We need a guard for the round water outlet of a pool robot, 20,000 a year. It must keep a 5.6 mm test finger from the impeller below, let 10 m³/h pass upward, and come out from above with a table knife so that the owner can clear a jam.

Heights are from the foot of the outlet ring. The ring's bore has a radius of 38.7 mm at height 2.2, opening to 39.5 at its top edge at 12.5. The bore's wall ends at 2.2 in a lip that reaches out to radius 40.4; below and behind the lip the ring is hollow. Under that lip are three stops, each 3 degrees wide, starting at 38, 158 and 278 degrees, counted anticlockwise from above. The floor at height 0 has a hole of radius 37. The impeller's screw reaches 2 mm below the floor.

The pump turns anticlockwise seen from above, and its swirl can twist the guard with up to 0.2 N m. Expect sun and chlorine. Stay within 2 mm of the ring's top.

The finger sets the openings. Curved vanes alone, 7 inside and 14 outside, leave gaps that are too wide. Four thin rings under them cut the radial gaps to 4.3 mm at most, and water still passes between.

The guard is moulded in black, UV-stabilised PP, which stands sun. A round wall of 38.1 mm radius drops into the bore and rests on the floor. Three clips, each 14 degrees wide, reach to radius 39.2 and so catch 0.5 mm under the lip. Slits on both sides free each clip over about 7.6 mm of height, so a thin blade can press it in.

A table knife does not fit beside a wall that is round all the way. The gap between such a wall and the bore is 0.9 mm at the top of the slits, and a knife's tip, about 1 mm thick and 10 mm wide, needs 1 + 10² / (8 x 39) = 1.3 mm in this curve. So the guard's outside is cut flat over each clip and its slits, about 20 degrees in all: 37.8 mm from the axis at the clip's top, at height 2.1, and 37.5 from height 8 upward. This opens the gap to 1.5 mm at the top of the slits, and leaves 38.7 - 37.8 = 0.9 mm at the clip's top. Pushed straight down, the knife presses the clip in by only 1.3 - 0.9 = 0.4 mm of the 0.5 that frees it; the owner must also lean its handle outward over the ring's edge, which swings the tip further in.

The clips rule out ASA, which stands sun too. Pressed in by 0.5 mm, a clip with the wall's full 1.5 mm of thickness and 5.5 mm long from its catch to its root strains by about 1.5 x 1.5 x 0.5 / 5.5² = 3.7%; ASA stands about 2% once, and less when it is repeated. The flat leaves 0.9 mm of thickness in the clip's middle and 1.2 at its edges, and so about 1.5 x 1.2 x 0.5 / 5.5² = 3.0%. PP stands that again and again; the mould is cut for its shrinkage. PP is softer than ASA, but a thin ring pushed aside with 10 N bows by only about 10 x 14.4³ / (192 x 1400 x 0.27) = 0.4 mm between two vanes, so a gap between two of them grows to 4.3 + 2 x 0.4 = 5.1 mm at most and still stops the finger.

The clips end 1 degree before the three stops, on the side toward which the swirl turns the guard. At 0.2 N m the stops share only 0.2 / 0.039 = 5 N.

The mould parts on the crest of the clips, and its halves also meet under the vanes. The wall, its flats and the vanes have draft for it.

The model, in build123d:

```python
"""Grille, of black PP, which its clips need. Clips into the outlet ring from outside. A thin blade presses a clip back, and it lifts out to clear the impeller."""

import math
from build123d import *

ADD = Mode.ADD
CUT = Mode.SUBTRACT
SIDES = (1, -1)  # left, right
DRAFT = 0.6
RING_H = 12.5
THROAT_R = 36.5
VANE_Z, RING_LIP_Z = RING_H - 4.5, 2.2
GUARD_RINGS, GUARD_T = (11.2, 16, 26.5, 32), 1.2  # under the vanes; they leave gaps of 4.3 at most, so a child's 5.6 finger stays out
BARB_ANGLES, BARB_WIDTH, BARB_R, BARB_CREST = (30, 150, 270), 14, 39.2, 1.2  # the grille's clips; their width in degrees


def tan(degrees):
    return math.tan(math.radians(degrees))


def polar(r, degrees):
    return r * math.cos(math.radians(degrees)), r * math.sin(math.radians(degrees))


def face(points, plane=Plane.XY, radii=()):
    """A polygon on a plane, with a radius at each corner that has one."""
    corners = [plane.from_local_coords(p) for p in points]
    shape = Face(Wire.make_polygon(corners))
    for corner, r in zip(corners, radii):
        if r:
            shape = shape.fillet_2d(r, [shape.vertices().sort_by_distance(corner)[0]])
    return shape if shape.normal_at().dot(plane.z_dir) > 0 else -shape


def profile(*points):
    """A section of (radius, z) corners, to revolve about Z."""
    return face(points, Plane.XZ)


def oblong(width, depth, r, at=(0, 0, 0)):
    corners = [(s * width / 2, t * depth / 2) for s, t in ((-1, -1), (1, -1), (1, 1), (-1, 1))]
    return face(corners, Plane(at), [r] * 4)


def rib(length, thick, root, tip, mode=ADD):
    """A drafted wall, long in x, at the current locations: its sizes hold at its tip."""
    more = 2 * abs(tip - root) * tan(DRAFT)
    ends = [oblong(length + more, thick + more, 0, (0, 0, root)), oblong(length, thick, 0, (0, 0, tip))]
    add(Solid.make_loft([f.outer_wire() for f in ends], ruled=True), mode=mode)


def wall_slots(r, thick, width, top, angles):
    """Upright slots through a round wall, open below."""
    with BuildPart() as slots:
        with Locations(*[Rot(0, 0, a) * Pos(r, 0) for a in angles]):
            rib(thick, width, -0.5, top)
    return slots.part


def grille_wall():
    return turned((THROAT_R + 0.5, 0), (38.1, 0), (38.5, BARB_CREST), (38.1, VANE_Z), (38.05, RING_H), (THROAT_R + 0.2, RING_H), (THROAT_R + 0.1, VANE_Z))


def grille_slits():
    return wall_slots(37.6, 3, 1.2, VANE_Z - 0.4, [a + s * (BARB_WIDTH / 2 + 1.5) for a in BARB_ANGLES for s in SIDES])


def turned(*points):
    with BuildPart() as part:
        revolve(profile(*points), Axis.Z)
    return part.part


barb = profile((37.5, 0), (38.3, 0), (BARB_R, BARB_CREST), (BARB_R, RING_LIP_Z - 0.1), (37.5, RING_LIP_Z - 0.1))
with BuildPart() as grille:
    add(grille_wall())
    add(grille_slits(), mode=CUT)
    add([Solid.revolve(barb, BARB_WIDTH, Axis.Z).rotate(Axis.Z, a - BARB_WIDTH / 2) for a in BARB_ANGLES])
    revolve(profile((20.2, VANE_Z), (21.8, VANE_Z), (21.7, RING_H), (20.3, RING_H)), Axis.Z)
    revolve(profile((0, RING_H - 1.6), (5.3, RING_H - 1.6), (5.4, VANE_Z), (7, VANE_Z), (6.9, RING_H), (0, RING_H + 0.6)), Axis.Z)
    for count, path in ((7, ((6.2, 0), (14, 14), (21, 36))), (14, ((21, 0), (29.5, 11), (37.1, 27)))):
        with BuildPart(mode=Mode.PRIVATE) as vane:
            with BuildSketch(Plane.XY.offset(VANE_Z)):
                SlotArc(Edge.make_three_point_arc(*(polar(*p) for p in path)), 1.4)
            extrude(amount=RING_H - VANE_Z - 0.2, taper=1.5)
        with PolarLocations(0, count):
            add(vane.part)
    with BuildPart(mode=Mode.PRIVATE) as flat:  # room for a table knife over a clip and its slits; cut last, as the vanes' ends reach into it
        extrude(face([(37.8, RING_LIP_Z - 0.1), (40, RING_LIP_Z - 0.1), (40, RING_H + 1), (37.44, RING_H + 1), (37.5, VANE_Z)], Plane.XZ), 8, both=True)
    with PolarLocations(0, len(BARB_ANGLES), BARB_ANGLES[0]):
        add(flat.part, mode=CUT)
    for r in GUARD_RINGS:
        revolve(profile((r - GUARD_T / 2, VANE_Z), (r - GUARD_T / 2 + 0.1, VANE_Z - 2.4), (r + GUARD_T / 2 - 0.1, VANE_Z - 2.4), (r + GUARD_T / 2, VANE_Z)), Axis.Z)

result = grille.part
```
